Body of an air-driven two-finger gripper under a robot's plate. Datum: rear face, centre line, plate's underside.

- Cover: 5 mm, between plate and housing. M5 screws at x 26 and 58, y ±18; 4 mm dowels at x 42, y ±18.
- Jaws: 9.9 mm thick, directly under the cover, on 10 mm sleeves at x 91, y ±16, held by M5 screws; each pivot takes 770 N. Tails reach back to x 55, within y ±11; from x 65 forward the jaws widen to y ±24.
- Wedge head: 21.5 × 23.8 × 10.8 mm, under the tails, front at x 74, draws back 8 mm; its 8 mm rod runs 20.5 mm down and ends at x 26. Pins in the tails carry 6 mm rollers in the head's slots, at x 59, y ±7 closed and ±5.5 open.
- Piston: 28 mm, front stop at x 29. Forward from that stop sit an M18 × 1 rod guide, 8.3 mm long, and an 8 × 14 × 4 seal.
- Cap on the rear: M3 at y ±13.5, 11 mm above and below the rod.
- Two 4 mm round position switches; an M5 air port in each flank, as the product's two grippers take their air on opposite sides. The unused port is plugged.
- 6.5 bar; splashes; depth up to 48 mm; 400 a year.

Boring the cylinder straight into the body saves a tube and its seals. The housing is milled from 6061 and hard-anodised, because the jaws slide on its cheek and the piston in its bore. The bore is polished after coating.

From the rear come the 28 mm bore, 29 mm deep, the guide's thread and the seal's pocket, all on one axis. The wedge's channel is 43 mm long, but head and rod measure 48 mm. The last wall therefore has an 11 mm hole, so that the rod can enter at a slant.

Only the cylinder needs the full depth, 40 mm below the plate. Ahead of it the body is 29 mm deep. Bays beside the cylinder make room for air fittings. The switch slots come within about 2 mm of the bore, close to the piston's magnet. Two 6 mm drains empty the channel, and 2 mm holes let grease reach the rollers.

CAD program (CadQuery, mm):

```python
"""Housing."""

import math
import cadquery as cq

PITCH = {2: 0.4, 3: 0.5, 4: 0.7, 5: 0.8, 12: 1, 18: 1}
DRILL_POINT = 0.3  # height of a 118 degree point, in diameters
DOWEL_PRESS = 3.98
REAMER_STOCK, REAMER_ROOM = 0.2, 0.7
LEAD_IN = 0.3
HOUSING_L = 99
HOUSING_W = 48
COVER_T = 5
JAW_ROOM = 10
CHEEK_T = 5
MOUNT_X, MOUNT_Y = (26, 58), 18
MOUNT_THREAD, HOUSING_DOWEL_DEPTH = 12.2, 7
PIVOT_X = 91
PIVOT_Y = 16
BELLY_W, BELLY_Z = 41, -29
HUMP_W, HUMP_L, HUMP_Z, HUMP_R = 35, 44, -40, 4
BAY_END, BAY_Z, BAY_R = 40, -22, 7  # the belly is cut back to the hump's flanks, for fittings and tubes
LUG_END, LUG_CHAMFER = 64, 2
CHANNEL_X, CHANNEL_W, CHANNEL_H, CHANNEL_R = (44, 87), 24, 11, 3.5
DRAIN_D, DRAIN_X, GREASE_D = 6, (48.5, 82), 2  # through the channel's floor: a drain at each end, a grease hole under each roller
BORE = 28
BORE_L = 29
STROKE = 8
SEAL_LEAD, SEAL_CONE = 0.5, 30  # at the mouth of the bore
ROD_SEAL_LEAD = 0.25  # at the mouth of the rod seal's pocket: the cone ends before the seal's outer lip
GLAND_THREAD, GLAND_TAPPED, GLAND_SEAT, GLAND_L = 18, 6.5, 17, 8.3  # M18 x 1, tapped past the gland's thread so that its nose seats
ROD_SEAL_D = 14
ROD_SEAL_ROOM = 4.2
ROD_HOLE = 11
PORT_X, PORT_Z = 26, -29  # M5 for the opening air, in both flanks
SLOT_Y, SLOT_Z, SLOT_D, SLOT_L, SLOT_MOUTH = 6, -37.7, 4.2, 31, 2.5  # round slots for 4 mm switches
SLEEVE_SEAT = 10
SLEEVE_IN_HOUSING = 2
PIN_AT = (-32, -9)
WEDGE_ANGLE = 10
CAP_SCREW_AT = (13.5, 11)
CAP_THREAD = 8
CHEEK_Z = -COVER_T - JAW_ROOM
AXIS_Z = CHEEK_Z - CHANNEL_H / 2
WEDGE_SLOPE = math.tan(math.radians(WEDGE_ANGLE))
SIDES = (1, -1)
MOUNT_HOLES = [(x, s * MOUNT_Y) for x in MOUNT_X for s in SIDES]
MOUNT_DOWELS = [(sum(MOUNT_X) / 2, s * MOUNT_Y) for s in SIDES]
PIVOTS = [(PIVOT_X, s * PIVOT_Y) for s in SIDES]
CAP_HOLES = [(s * CAP_SCREW_AT[0], t * CAP_SCREW_AT[1]) for s in SIDES for t in SIDES]
GREASE_HOLES = [(PIVOT_X + PIN_AT[0], s * (PIVOT_Y + PIN_AT[1] - STROKE * WEDGE_SLOPE / 2)) for s in SIDES]
FROM_X = (False, True)


def level(z):
    return cq.Workplane("XY", origin=(0, 0, z))


def end_face(z):
    """Workplane on the cylinder's end of the housing, looking outwards."""
    return cq.Workplane(cq.Plane(origin=(0, 0, z), xDir=(0, -1, 0), normal=(-1, 0, 0)))


def holes(workplane, points, profile):
    """Cutters for turned holes, each with its mouth at a point; the profile is in (radius, height)."""
    cutter = cq.Workplane("XZ").polyline([(0, 0)] + profile).close().revolve(360, (0, 0), (0, 1)).val()
    return workplane.pushPoints(points).eachpoint(lambda loc: cutter.moved(loc), True)


def drilled_hole(d, depth):
    return [(d / 2, 0), (d / 2, -depth), (0, -depth - DRILL_POINT * d)]


def dowel_hole(d, depth):
    drill = drilled_hole(round(d) - REAMER_STOCK, depth + REAMER_ROOM)
    return [(d / 2 + LEAD_IN, 0), (d / 2, -LEAD_IN), (d / 2, -depth), (drill[0][0], -depth)] + drill[1:]


def seal_lead_depth(lead):
    return lead / math.tan(math.radians(SEAL_CONE))


def tap_drill_depth(d, thread):
    return thread + 2 * PITCH[d]


def tapped_hole(d, thread):
    drill = drilled_hole(d - PITCH[d], tap_drill_depth(d, thread))
    return [(d / 2, 0), (d / 2, -thread), (drill[0][0], -thread)] + drill[1:]


# lower cheek
housing = level(CHEEK_Z).rect(HOUSING_L, HOUSING_W, centered=FROM_X).extrude(-CHEEK_T)

# the block behind the jaws, on which the cover sits
housing = housing.union(level(CHEEK_Z).rect(LUG_END, HOUSING_W, centered=FROM_X).extrude(JAW_ROOM))

housing = housing.union(level(CHEEK_Z).rect(HOUSING_L, BELLY_W, centered=FROM_X).extrude(BELLY_Z - CHEEK_Z))

hump = (
    level(BELLY_Z)
    .rect(HUMP_L, HUMP_W, centered=FROM_X)
    .extrude(HUMP_Z - BELLY_Z)
    .edges("|Z and >X")
    .fillet(HUMP_R)
)
housing = housing.union(hump)

# bays beside the cylinder
bays = (
    level(BAY_Z)
    .pushPoints([(0, s * (HUMP_W / 2 + BAY_R)) for s in SIDES])
    .slot2D(2 * BAY_END, 2 * BAY_R)
    .extrude(BELLY_Z - BAY_Z)
)
housing = housing.cut(bays)

# channel for the wedge and the jaws' tails
channel = (
    level(-COVER_T)
    .moveTo(CHANNEL_X[0], 0)
    .rect(CHANNEL_X[1] - CHANNEL_X[0], CHANNEL_W, centered=FROM_X)
    .extrude(-JAW_ROOM - CHANNEL_H)
    .edges("|Z")
    .fillet(CHANNEL_R)
)
housing = housing.cut(channel)

lug_edges = cq.selectors.BoxSelector(
    (LUG_END - 0.1, -MOUNT_Y, CHEEK_Z), (LUG_END + 0.1, MOUNT_Y, -COVER_T)
)
housing = housing.edges("|Z").edges(lug_edges).chamfer(LUG_CHAMFER)

channel_floor = level(CHEEK_Z - CHANNEL_H)
housing = housing.cut(
    channel_floor.pushPoints([(x, 0) for x in DRAIN_X]).circle(DRAIN_D / 2).extrude(-CHANNEL_H)
)
housing = housing.cut(channel_floor.pushPoints(GREASE_HOLES).circle(GREASE_D / 2).extrude(-CHANNEL_H))

# cylinder
gland_end = BORE_L + GLAND_L
rod_seal_end = gland_end + ROD_SEAL_ROOM
cylinder = (
    cq.Workplane("XZ", origin=(0, 0, AXIS_Z))
    .polyline(
        [
            (0, 0),
            (0, BORE / 2 + SEAL_LEAD),
            (seal_lead_depth(SEAL_LEAD), BORE / 2),
            (BORE_L, BORE / 2),
            (BORE_L, GLAND_THREAD / 2),
            (BORE_L + GLAND_TAPPED, GLAND_THREAD / 2),
            (BORE_L + GLAND_TAPPED, GLAND_SEAT / 2),
            (gland_end, GLAND_SEAT / 2),
            (gland_end, ROD_SEAL_D / 2 + ROD_SEAL_LEAD),
            (gland_end + seal_lead_depth(ROD_SEAL_LEAD), ROD_SEAL_D / 2),
            (rod_seal_end, ROD_SEAL_D / 2),
            (rod_seal_end, ROD_HOLE / 2),
            (CHANNEL_X[0], ROD_HOLE / 2),
            (CHANNEL_X[0], 0),
        ]
    )
    .close()
    .revolve(360, (0, 0), (1, 0))
)
housing = housing.cut(cylinder)
housing = housing.cut(holes(end_face(AXIS_Z), CAP_HOLES, tapped_hole(3, CAP_THREAD)))

# switch slots
housing = housing.cut(
    holes(end_face(SLOT_Z), [(s * SLOT_Y, 0) for s in SIDES], drilled_hole(SLOT_D, SLOT_L))
)
slot_mouths = (
    level(HUMP_Z)
    .pushPoints([(0, s * SLOT_Y) for s in SIDES])
    .slot2D(2 * SLOT_L, SLOT_MOUTH)
    .extrude(SLOT_Z - HUMP_Z)
)
housing = housing.cut(slot_mouths)

# ports, in line across the bore
ports = cq.Workplane("XZ", origin=(PORT_X, 0, PORT_Z)).circle(5 / 2).extrude(HUMP_W / 2, both=True)
housing = housing.cut(ports)

housing = housing.cut(holes(level(-COVER_T), MOUNT_HOLES, tapped_hole(5, MOUNT_THREAD)))
housing = housing.cut(
    holes(level(-COVER_T), MOUNT_DOWELS, dowel_hole(DOWEL_PRESS, HOUSING_DOWEL_DEPTH + 0.5))
)

# sleeve seats, with the pivots' screw holes through the belly
pivot_hole = [
    (SLEEVE_SEAT / 2 + LEAD_IN, 0),
    (SLEEVE_SEAT / 2, -LEAD_IN),
    (SLEEVE_SEAT / 2, -SLEEVE_IN_HOUSING),
    (5 / 2, -SLEEVE_IN_HOUSING),
    (5 / 2, BELLY_Z - CHEEK_Z),
    (0, BELLY_Z - CHEEK_Z),
]
housing = housing.cut(holes(level(CHEEK_Z), PIVOTS, pivot_hole))

result = housing
```
